A removable cover for the top of a pocket quadcopter, which also keeps the battery from lifting. Heights are from the deck; y is from the rotor centre, nose toward −y.
- Battery: 19 wide, 7 high, from y = −12 to 38. It slides in from the tail and is stopped there by a latch 1.7 mm high.
- Deck hooks: four, at 11.9 to 13.5 mm either side of centre, with front stops at y = −2.5 and 23.9. Each has 1.05 mm of room under it and a 0.45 mm barb about 4.5 mm behind its stop. The cover is set down 6.5 mm aft and pushed forward.
- Camera: in the nose, 14 mm wide, 4.7 mm high at y = −39.5, rounding down to the deck by y = −32.
- Propeller discs: 58 mm, centred at (±43.5, ±41.5), sweeping from 10 mm up.
- It must come off without tools and take falls from 1 m.
- Moulds open straight, without slides. Yearly need: 50,000.

Two ribs under the roof do the holding. They end 7.3 mm above the deck, 0.3 mm over the cell, so it cannot climb the 1.7 mm latch. Their last 4 mm ramps up 1.6 mm to lead the cell in from the tail.

The cover is injection-moulded ABS with walls of about 1.0 mm. At about 23 mm wide it fits the 29 mm between the left and right discs, so it can rise to 13 mm.

The camera sets how far aft the nose is open. The roof is cut away ahead of y = −35.7; at that edge its underside is 4.27 mm above the deck, and the camera's back, rounded to 7.2 mm, stands 3.92 mm high. That leaves 0.35 mm in height, and about 0.3 mm where the two are nearest. With the edge 0.5 mm further forward they would touch: the roof's underside is 4.12 mm up there, and the camera 4.15 mm.

Four legs end in feet 4.4 mm long and 0.95 mm thick. Under a barb only 1.05 − 0.45 = 0.6 mm is free, so each hook springs 0.35 mm as a foot passes and then holds it without a screw.

The side windows are notches in the lower edge, open downward. The parting line follows that edge, and the long roof slot is formed where cavity steel meets the core, so no slide is needed.

The model, in CadQuery:

```python
"""Canopy. Heights (z) count from the ground under the aircraft; the deck lies at DECK."""

import cadquery as cq

WALL = 0.95
DRAFT = 1.5
DECK = 19.5
CANOPY = [  # y, half width at the deck, height of the shoulder, x and height of the ridge, height of the channel
    (-44.5, 7.7, 20.2, 5, 21.7, 21.5), (-41, 9.7, 20.8, 5.5, 23.3, 23), (-36, 10.9, 21.8, 6, 25.2, 24.7), (-28, 11.6, 23.4, 6.4, 27.8, 26.8),
    (-18, 11.7, 25, 6.7, 29.8, 28.5), (-6, 11.7, 26.3, 6.8, 31.3, 29.8), (8, 11.7, 27, 6.8, 32.2, 30.7), (20, 11.7, 27.3, 6.8, 32.5, 31.1),
    (30, 11.5, 27.2, 6.6, 32.4, 31.2), (39, 9.3, 26.8, 5.6, 32.1, 31.1), (48, 6.1, 26.4, 4.3, 31.3, 30.8)]
CHANNEL_HALF = 2.2
TOP_SLOT = (-16, 31.5, 2.8)  # from, to, width
LEGS_Y, LEG_HALF = (-0.2, 26.2), 3.2
SKIRT = [(-27.5, DECK), (-22.5, 23), (-16, 24.2)]  # lower edge, from the cheek to the first window
WINDOW_TOPS = (25.4, 25.7, 26.8)
TAIL_EDGE = [(30.5, 27.2), (35, 29.2), (46.6, 29.8)]
TAIL_NOTCH = (44.2, 2.6, 4.2)  # y, half width there and at the horns
NOSE_CUT, NOSE_CORNER = -35.7, 1.8  # the roof's edge clears the camera's rounded back by 0.3
TAB_X, TAB_HALF = 14.7, 2.2  # the feet of the legs
RAIL_X, RAIL_Y, RAIL_RAMP, RAIL_PLAY = 6, (-8, 28), (4, 1.6), 0.3  # ribs that keep the battery down on the deck
CELL_T = 7
CAMERA_HALF = 7
BAY_HALF = CAMERA_HALF + 0.15


def block(x0, x1, y0, y1, z0, z1, draft=DRAFT, corner=0):
    """A box that stands on z0 and narrows toward z1."""
    base = cq.Sketch().rect(abs(x1 - x0), abs(y1 - y0))
    if corner:
        base = base.vertices().fillet(corner)
    return (
        cq.Workplane("XY", origin=((x0 + x1) / 2, (y0 + y1) / 2, z0))
        .placeSketch(base)
        .extrude(z1 - z0, taper=draft)
    )


def prism(plane, points, amount, both=False):
    return plane.polyline(points).close().extrude(amount, both=both)


def canopy_section(row, wall):
    """Across the canopy: a sunk channel between two ridges, and a full shoulder on each side."""
    y, half, shoulder, ridge_x, ridge, channel = row
    base = DECK - 2 - bool(wall)
    half, ridge, channel, ridge_x = half - wall * 1.05, ridge - wall * 1.12, channel - wall * 1.08, ridge_x - wall * 0.1
    shoulder -= wall * 0.45
    flank = half - 0.3 - 0.04 * (shoulder - DECK)
    inner = CHANNEL_HALF + wall * 0.3
    rise = [(inner, channel), (inner + 0.9, channel + 0.6 * (ridge - channel)), (ridge_x - 1.4, ridge), (ridge_x, ridge)]
    fall = [(ridge_x, ridge), (ridge_x + 0.3 * (flank - ridge_x), ridge), (flank - 0.25, shoulder + 0.45 * (ridge - shoulder)), (flank, shoulder)]
    outline = (
        cq.Workplane("XZ", origin=(0, y, 0))
        .moveTo(inner, channel)
        .bezier(rise)
        .bezier(fall)
        .lineTo(half + 0.1, base)
        .lineTo(-half - 0.1, base)
        .lineTo(-flank, shoulder)
        .bezier([(-x, z) for x, z in reversed(fall)])
        .bezier([(-x, z) for x, z in reversed(rise)])
        .close()
    )
    return cq.Face.makeFromWires(outline.val()).clean().outerWire()


def canopy_body(wall=0):
    return cq.Workplane(obj=cq.Solid.makeLoft([canopy_section(row, wall) for row in CANOPY]))


def canopy_below():
    """All that lies under the canopy's lower edge, seen from the side."""
    (a, b), low, far = LEGS_Y, DECK - 6, 60
    edge = [(-far, DECK), *SKIRT, (a - LEG_HALF - 0.1, WINDOW_TOPS[0]), (a - LEG_HALF + 0.2, DECK), (a + LEG_HALF - 0.2, DECK), (a + LEG_HALF + 0.4, WINDOW_TOPS[1]),
            (b - LEG_HALF - 0.1, WINDOW_TOPS[2]), (b - LEG_HALF + 0.2, DECK), (b + LEG_HALF, DECK), *TAIL_EDGE, (far, TAIL_EDGE[-1][1])]
    return prism(cq.Workplane("YZ"), [*edge, (far, low), (-far, low)], 30, both=True)


def canopy_openings():
    """The cut-out for the camera, the long slot and the notch between the horns."""
    top, (y0, y1, wide), (notch, near, horn) = 36, TOP_SLOT, TAIL_NOTCH
    nose = block(-BAY_HALF - 0.3, BAY_HALF + 0.3, -60, NOSE_CUT + 0.2, top, DECK, 0.8, corner=NOSE_CORNER)
    slot = block(-wide / 2 - 0.2, wide / 2 + 0.2, y0, y1, top, 26, corner=1.2)
    end = TAIL_EDGE[-1][0]
    tail = prism(cq.Workplane("XY", origin=(0, 0, DECK)), [(-near, notch), (near, notch), (horn, end), (20, end), (20, 59), (-20, 59), (-20, end), (-horn, end)], top - DECK)
    front = block(-20, 20, -59, CANOPY[0][0] + 1, DECK, top, 0)
    return [nose, slot, tail, front]


def canopy_rails():
    """Two ribs under the ridges, which keep the battery behind its latch; a ramp at the rear leads it in."""
    z, end, (run, rise) = DECK + CELL_T + RAIL_PLAY, RAIL_Y[1], RAIL_RAMP
    right, left = [block(side * RAIL_X - 0.6, side * RAIL_X + 0.6, *RAIL_Y, 34, z, 1) for side in (1, -1)]
    ramp = prism(cq.Workplane("YZ"), [(end - 2 * run, z - rise), (end + run, z - rise), (end + run, z + 2 * rise)], 2 * RAIL_X, both=True)
    return right.union(left).cut(ramp).intersect(canopy_body(WALL / 2))


def make_canopy():
    canopy = canopy_body()
    for y in LEGS_Y:
        canopy = canopy.union(block(-TAB_X, TAB_X, y - TAB_HALF, y + TAB_HALF, DECK, DECK + WALL, corner=1.2))
    canopy = canopy.cut(canopy_body(WALL)).cut(canopy_below()).union(canopy_rails())
    for opening in canopy_openings():
        canopy = canopy.cut(opening)
    return canopy


result = make_canopy()
```
